We hang a drone's camera gimbal, 30 g in all, on four soft mounts so that the rotors do not shake the picture. Near hover the rotors turn at 5,900 rpm.

Each mount joins two parallel plates, both 1.2 mm thick, with a clear gap of 4 mm between them. Both have a 4 mm hole on the mount's axis. The lower plate belongs to the body, the upper one carries the gimbal. A circuit board lies 1.9 mm above the upper plate. Between the plates there is room for 12 mm across.

The natural frequency should be about a third of the rotors' rate. The mount must go in without tools or glue, and stay soft from 0 to 40 °C. 200,000 a year.

The rotors shake at 5,900/60 = 98 Hz, so the gimbal should swing near 32 Hz. That asks (2π x 32)² x 0.03 kg = 1.2 N/mm, or 0.3 N/mm from each mount. A solid plug only 4 mm long would be far stiffer, so I make a hollow ball.

It is pressed in 40 Shore A silicone, which stays soft in the cold. The ball is 8.4 mm across and fills the 4 mm gap, with a wall of only 0.5 mm. Its stiffness is an estimate, to be tested on first samples.

At each end a 4 mm neck passes the plate, and a 5.4 mm button snaps behind it. The buttons stand 1.0 mm beyond the plates, clear of the board. A 2.8 mm bore runs right through: it lets the buttons squeeze inward during fitting, and the moulded piece is blown off its core through it.

The part in build123d (millimetres):

```python
"""Damper. Thin-walled silicone ball, 40 Shore A, with a button at each end. Each should give 0.3 N/mm, an estimate still to be tested: the 30 g gimbal then swings at 32 Hz, a third of the rotors' rate in hover."""

from build123d import *

WALL = 1.2
DAMPER_GAP, DAMPER_NECK, DAMPER_D, DAMPER_WALL, DAMPER_BORE = 4, 4, 8.4, 0.5, 2.8
ALONG_Y = Plane.XZ

neck, bore, r = DAMPER_NECK / 2, DAMPER_BORE / 2, DAMPER_GAP / 2
button = [(bore, DAMPER_WALL), (bore, -WALL - 1), (neck + 0.2, -WALL - 1), (neck + 0.7, -WALL - 0.4), (neck + 0.7, -WALL), (neck, -WALL), (neck, 0)]
with BuildPart() as damper:
    with BuildSketch(ALONG_Y):
        with BuildLine():
            outer, inner = (CenterArc((DAMPER_D / 2 - r, r), radius, -90, 180) for radius in (r, r - DAMPER_WALL))
            Polyline(inner @ 0, *button, outer @ 0)
            Polyline(inner @ 1, *((x, DAMPER_GAP - z) for x, z in button), outer @ 1)
        make_face()
    revolve(axis=Axis.Z)

result = damper.part
```
